A servo that tilts a robot's cameras stands inside the top of a tubular mast, but has no threads in the side that faces the mast's front wall. One part on each of its two end faces must hold it. In mm: x from the servo's middle, y back from the front wall's inside, z up from the tilt axis.

- Servo end faces: x ±17.75, with M2.5 threads 6 deep at y 6.5, z −8 and −30.
- The servo's body starts at y 3.675.
- Front wall: 3.175 thick, 2.9 holes at x ±11, z −14 and −36, for M2.5 × 6 screws from outside.
- Tube side walls: x ±27.
- A horn, 22 diameter, turns on the axis (y 21.5) beside one end face.
- Stall torque: 1.1 N m.
- One item should serve both ends; 20 a year.

The part turns a corner from the wall to the servo's end face, so I saw it from 6063-T6 angle, 3.175 mm thick and 36 mm long. The longer leg, 15.9 mm, slips between wall and servo with 0.5 mm to spare. The short leg lies on the end face and ends at 9.5 mm; the horn's edge begins at 10.5 mm.

The long leg is tapped M2.5, because no nut fits behind it. A 6 mm screw enters 2.8 mm of its thickness and so doesn't touch the servo. The short leg has 2.9 mm clearance holes for screws into the servo.

The two sides need mirrored hole patterns. I drill each leg at 8 and 14 mm on both sides of its middle, so the same piece, turned over, fits the other end. Half of the holes stay empty.

At stall, the wall screws' rows, 22 mm apart, hold 1,100 / 22 = 50 N each, or 25 N a screw.

The part in CadQuery (millimetres):

```python
"""Servo foot. Its web lies on the inside of the mast's front wall at y = 0, and its short leg on a face of the tilt servo.

x = 0 is the short leg's outer side, 20.9 mm from the servo's middle, and x runs toward that middle; z = 0 is the foot's middle, 22 mm below the tilt axis.
"""

import cadquery as cq

SIDES = (1, -1)  # left, right
CLEAR = {2: 2.4, 2.5: 2.9, 3: 3.4, 4: 4.5, 5: 5.5, 6: 6.6}  # ISO 273 medium
MAST_FRONT = 22
MAST_WALL = 3.175
MAST_SERVO_ROWS, MAST_SERVO_X = (-14, -36), 11  # the four screws in its face, from the tilt axis
SERVO_W = 35.6
SERVO_DEPTH = 35.5
SERVO_ROWS, SERVO_HOLE_Y = (-8, -30), 15  # M2.5 threads in both end faces: their heights from the tilt axis, and how far they lie in front of it
SERVO_FOOT_WEB, SERVO_FOOT_LEG, SERVO_FOOT_T, SERVO_FOOT_L, SERVO_FOOT_GAP = 15.875, 9.525, 3.175, 36, 0.5  # two angles hold the tilt servo by its faces
SERVO_FOOT_X, SERVO_FOOT_Z = SERVO_DEPTH / 2 + SERVO_FOOT_T, (SERVO_ROWS[0] + MAST_SERVO_ROWS[1]) / 2
SERVO_FOOT_ROWS = [s * (z - SERVO_FOOT_Z) for z in SERVO_ROWS for s in SIDES]  # drilled both ways up, so that one piece serves both sides
TILT_Y = MAST_FRONT + MAST_WALL + SERVO_FOOT_T + SERVO_FOOT_GAP + SERVO_W / 2

SERVO_FOOT_TAPS = [(SERVO_FOOT_X - MAST_SERVO_X, z) for z in SERVO_FOOT_ROWS]  # x, z
SERVO_FOOT_HOLES = [(z, TILT_Y - SERVO_HOLE_Y - MAST_FRONT - MAST_WALL) for z in SERVO_FOOT_ROWS]  # z, y

foot = (
    cq.Workplane("XY")
    .polyline([(0, 0), (SERVO_FOOT_WEB, 0), (SERVO_FOOT_WEB, SERVO_FOOT_T), (SERVO_FOOT_T, SERVO_FOOT_T), (SERVO_FOOT_T, SERVO_FOOT_LEG), (0, SERVO_FOOT_LEG)])
    .close()
    .extrude(SERVO_FOOT_L / 2, both=True)
    .copyWorkplane(cq.Workplane("XZ"))
    .pushPoints(SERVO_FOOT_TAPS)
    .hole(2.5, SERVO_FOOT_T)  # M2.5
    .copyWorkplane(cq.Workplane("ZY"))
    .pushPoints(SERVO_FOOT_HOLES)
    .hole(CLEAR[2.5], SERVO_FOOT_T)
)

result = foot
```
